This is the fixed half of a drone's plug-in arm joint. Measured inward from its outer end face, it takes the arm's round plug, 54.85 mm across and 95 mm long, whose shoulder seats on that face out to 61 mm diameter. A 5 mm key pin at 76 mm, on one side, must stand 5 mm into the bore. At 111 mm it meets a flat plate, with six M4 screws, evenly spaced from the key pin's side, and two 3 mm dowels, at top and bottom, on a 61.4 mm circle; a 26 x 20 mm connector comes through there.

It goes in from outside through a plastic stub of 71 mm bore and is sealed into it. Two 17 mm wide notches, above and below, run 28 mm in from the stub's end and let a latch reach it: M3 screws at 9 and 17 mm, landing on flats 38 mm from the axis. The arm lifts with 200 N, 645 mm outside the face. Rain must drain at 66 mm, whichever way up it sits. We need 1,800 a year.

The bending sets the section. At the plug's inner end it is 200 N x 740 mm = 148 N m. I turn the socket from 6061 tube, with a 55 mm bore and a 58 mm waist; that 1.5 mm wall sees 40 MPa, so it can stay thin.

Metal is left only where something fastens. A 12 mm flange, 69.8 mm across, takes the plate's screws and dowels, and a 65 mm band holds the key pin, reamed for a press fit. The flange and the outer seat clear the stub's bore by 0.6 mm a side; elastic sealant fills that gap round the seat.

The outer 20.5 mm starts as a 77 mm collar. Milling takes it down to 69.8 mm except for two lugs, 12 mm wide and flat-topped at 38 mm, which come up through the notches. The latches thus pull on metal and clamp no plastic. A 4 mm weep hole above and another below drain it either way up, and a 0.8 mm chamfer leads the plug in.

The part in FreeCAD (millimetres):

```python
"""Socket. Its lugs key it in the stub's notches, and two dowels locate it on the plate at its inner end.

z = 0 is the outer end face and z runs outward, so depths into the socket are negative. y is up, and the key pin is on the +x side."""

import math
import FreeCAD as App
import Part
from FreeCAD import Vector


def sin(degrees):
    return math.sin(math.radians(degrees))


def cos(degrees):
    return math.cos(math.radians(degrees))


BODY_WALL = 2.5
ROOT_D = 76
LATCH_W = 12
LATCH_PITCH = 8
BASE_HOLES = (-9 - LATCH_PITCH, -9)
LUG_D = 77
LUG_FILLET = 5
DRAIN_D = 3
PLUG_D = 55
PLUG_L = 95
SHELL_GLUE = (0.6, 0.15)  # the first is the elastic sealant's thickness, which takes up the scatter of the stub's moulded wall; the second is not used here
SOCKET_D = ROOT_D - 2 * (BODY_WALL + SHELL_GLUE[0])
SOCKET_L = 111
SOCKET_WAIST = 58
FLANGE_L = 12
FLANGE_BORE = 53
FLANGE_PCD = 61.4
DISC_X = -72
DISC_T = 3
KEY_D = 5
KEY_X = -76
KEY_BAND = 65
TIGHT = 0.02  # the pins sit in holes this much under their size
DISC_SEAT, SEAT_L = DISC_X + DISC_T, 6  # a shoulder inside the arm's plug; the weep holes lie at its middle
WEEP_X = DISC_SEAT + SEAT_L / 2
FLANGE_PIN = 6.5  # how deep the two dowels that locate the socket on its plate sit in it
PIN_D = 3


def ring(diameter, count, start=0):
    return [(diameter / 2 * cos(start + 360 / count * k), diameter / 2 * sin(start + 360 / count * k)) for k in range(count)]


def drill_all(holes):
    """The drills' paths as solids."""
    # turned about their axes to keep their seams off the socket's own
    return [Part.makeCylinder(d / 2, depth + 1, point - outward * depth, outward).rotated(point, outward, 30)
            for (point, outward), d, depth in holes]


UNDER = Vector(0, 0, -1)


def chamfered(outline):
    points = []
    for before, (d, z, *edge), after in zip(outline[-1:] + outline, outline, outline[1:] + outline):
        corner = Vector(d / 2, 0, z)
        ways = [(Vector(p[0] / 2, 0, p[1]) - corner).normalize() for p in (before, after)]
        points += [corner + way * edge[0] for way in ways] if edge else [corner]
    return points


def half_section(outline):
    points = chamfered(outline)
    return Part.Face(Part.makePolygon(points + points[:1]))


BAND = BASE_HOLES[0] - 3.5  # from here to its mouth the socket is bonded in the stub
SOCKET = [(FLANGE_BORE, -SOCKET_L, 0.3), (SOCKET_D, -SOCKET_L, 0.5), (SOCKET_D, FLANGE_L - SOCKET_L), (SOCKET_WAIST, FLANGE_L - SOCKET_L + 2), (SOCKET_WAIST, KEY_X - 8), (KEY_BAND, KEY_X - 4),
          (KEY_BAND, KEY_X + 4), (SOCKET_WAIST, KEY_X + 5), (SOCKET_WAIST, BAND - 14), (SOCKET_D - 0.4, BAND - 4.2), (LUG_D, BAND), (LUG_D, 0), (PLUG_D, 0, 0.8), (PLUG_D, -PLUG_L - 2), (FLANGE_BORE, -PLUG_L - 3)]


def cross_holes(xs, outside, diameter, depth):
    """Holes above and below, so that the socket can lie either way up."""
    return [((Vector(0, side * outside / 2, x), Vector(0, side, 0)), diameter, depth) for side in (1, -1) for x in xs]


FLANGE_PINS = ring(FLANGE_PCD, 2, 90)
KEY_PLACE = (Vector(KEY_BAND / 2, 0, KEY_X), Vector(1, 0, 0))
SOCKET_TAPS = [*cross_holes(BASE_HOLES, ROOT_D, 3, (ROOT_D - PLUG_D) / 2 + 1.2), *[((Vector(x, y, -SOCKET_L), UNDER), 4, 9.2) for x, y in ring(FLANGE_PCD, 6)]]
SOCKET_REAMED = [(KEY_PLACE, KEY_D - TIGHT, 6), *[((Vector(x, y, -SOCKET_L), UNDER), PIN_D - TIGHT, FLANGE_PIN + 1) for x, y in FLANGE_PINS]]
SOCKET_WEEPS = cross_holes([WEEP_X], SOCKET_WAIST, DRAIN_D + 1, 3)


def lugged(diameter):
    """The section of a glue seat with a flat-topped latch lug above and below."""
    r = diameter / 2
    x = LATCH_W / 2 + LUG_FILLET
    centre = Vector(x, math.sqrt((r + LUG_FILLET) ** 2 - x ** 2), 0)
    # the flat top cuts the fillet just short of the lug's straight side
    top = Vector(x - math.sqrt(LUG_FILLET ** 2 - (centre.y - ROOT_D / 2) ** 2), ROOT_D / 2, 0)
    foot = centre * (r / (r + LUG_FILLET))
    middle = centre + ((top - centre) + (foot - centre)).normalize() * LUG_FILLET
    edges = []
    for side in (1, -1):  # half a turn each, anticlockwise from a lug's flat top
        edges += [
            Part.LineSegment(Vector(side * top.x, side * top.y, 0), Vector(-side * top.x, side * top.y, 0)).toShape(),
            Part.Arc(*[Vector(-side * p.x, side * p.y, 0) for p in (top, middle, foot)]).toShape(),
            Part.Arc(Vector(-side * foot.x, side * foot.y, 0), Vector(-side * r, 0, 0), Vector(-side * foot.x, -side * foot.y, 0)).toShape(),
            Part.Arc(*[Vector(-side * p.x, -side * p.y, 0) for p in (foot, middle, top)]).toShape(),
        ]
    return Part.Face(Part.Wire(edges))


section = lugged(SOCKET_D)
socket = half_section(SOCKET).revolve(Vector(0, 0, 0), Vector(0, 0, 1), 360)
waste = Part.makeCylinder(LUG_D, -2 * BAND, Vector(0, 0, 2 * BAND)).cut(section.extrude(Vector(0, 0, 2 * BAND)))
socket = socket.cut(waste)
socket = socket.cut(drill_all(SOCKET_TAPS + SOCKET_REAMED + SOCKET_WEEPS))

result = socket
Part.show(result)
```
